- Blank of a circuit board whose front edge is a mating blade; copper is laid out separately.
- Datum, mm: y back from the housing's front wall face, z from its press face.
- Receptacle: takes a blade 0.6 thick, 16.8 high, centred at z = 9.25, reaching y = -8.3.
- Housing grooves: floors at z = 0.85 and 17.75 at y = 0. Behind that the lower floor falls by 0.5°.
- Base: front face y = 2; a lip fills y = 2.0 to 2.8 from z = 12.2 toward the card; a crush rib on the lip's rear face, 0.05 proud at z = 12.2 and 0.15 at z = 13.3, wedges the board against the rear wall, y = 12.8.
- Contact forks: open toward the board, roots z = 13.3; soldered to the board before the header is pressed into its card, so the solder passes the press load on.
- Loads: 7 N along y both ways, 200 matings; 75 N along z, once.
- Quantity: 600,000 power boards a year; five other boards per header share the blank, 1,600,000 in all.

One FR4 blank, 0.6 mm thick and routed from panels, serves every copper pattern.

The 75 N press load enters through the long lower edge. I slope that edge by 0.5° behind y = 0 so that it lies along the groove instead of on one corner. The opposite edge stops at z = 13.2, 0.1 mm short of the fork roots, which leaves room for the routing tolerance.

A notch 1.0 mm wide straddles the 0.8 mm lip and takes the 7 N pull. Its end is a full 0.5 mm radius, which a router can cut. The rear edge, at y = 12.8, takes the push.

For entry into the receptacle, the blade narrows by 0.35 mm at each edge over its last 2.7 mm. Its front edge is bevelled at 30° on both faces, down to 0.25 mm. A 2.2 mm hole serves for tooling.

The part in FreeCAD (millimetres):

```python
"""Power wafer. The bare board of all eight wafers in a header, whose four kinds differ in their copper. Its bevelled blade enters the VITA 46 J0 receptacle."""

from math import radians, tan
import FreeCAD as App
import Part
from FreeCAD import Vector

HEIGHT = 18.5
DRAFT = 0.5
PLAY = 0.1
WALL = 2.0
ROOF_END = 12.8
LIP = 0.8
LIP_Z = 12.2
WAFER, BLADE, NOSE = 0.6, 16.8, 8.3
NOSE_TAPER, NOSE_DROP = 2.7, 0.35
BEVEL, BEVEL_ANGLE = 0.3, 30
SEAT = 13.2  # the mounting edge
HOLE, HOLE_Y, HOLE_Z = 2.2, 10.3, 3.4
LEAN = tan(radians(DRAFT))
WAFER_LOW, WAFER_HIGH = (HEIGHT - BLADE) / 2, (HEIGHT + BLADE) / 2


def wafer_outline():
    """The routed blank, lying flat: its x is the plug's y, its y the plug's -z. Its long edge lies on the groove's floor, to carry the press-in force."""
    start = Vector(-NOSE, -(WAFER_HIGH - NOSE_DROP), 0)
    notch_start = Vector(WALL - PLAY, -LIP_Z, 0)
    notch_end = Vector(WALL + LIP + PLAY, -LIP_Z, 0)
    long_edge = Part.makePolygon([
        start,
        Vector(NOSE_TAPER - NOSE, -WAFER_HIGH, 0),
        Vector(WALL - PLAY, -WAFER_HIGH, 0),
        notch_start,
    ])
    # notch over the base's lip
    notch = Part.Arc(
        notch_start,
        Vector(WALL + LIP / 2, -LIP_Z + LIP / 2 + PLAY, 0),
        notch_end,
    ).toShape()
    rest = Part.makePolygon([
        notch_end,
        Vector(WALL + LIP + PLAY, -SEAT, 0),
        Vector(ROOF_END, -SEAT, 0),
        Vector(ROOF_END, -(WAFER_LOW - ROOF_END * LEAN), 0),
        Vector(0, -WAFER_LOW, 0),
        Vector(NOSE_TAPER - NOSE, -WAFER_LOW, 0),
        Vector(-NOSE, -(WAFER_LOW + NOSE_DROP), 0),
        start,
    ])
    return Part.Wire(long_edge.Edges + [notch] + rest.Edges)


wafer = Part.Face(wafer_outline()).extrude(Vector(0, 0, WAFER))
hole = Part.makeCylinder(HOLE / 2, WAFER + 2, Vector(HOLE_Y, -HOLE_Z, -1))  # tooling hole

rise = BEVEL * tan(radians(BEVEL_ANGLE))
bevels = []
for face_z, side_z in ((0, rise), (WAFER, WAFER - rise)):
    triangle = Part.makePolygon([
        Vector(-NOSE, 0, face_z),
        Vector(BEVEL - NOSE, 0, face_z),
        Vector(-NOSE, 0, side_z),
        Vector(-NOSE, 0, face_z),
    ])
    bevels.append(Part.Face(triangle).extrude(Vector(0, -HEIGHT, 0)))

result = wafer.cut(hole).cut(bevels[0]).cut(bevels[1])
Part.show(result)
```
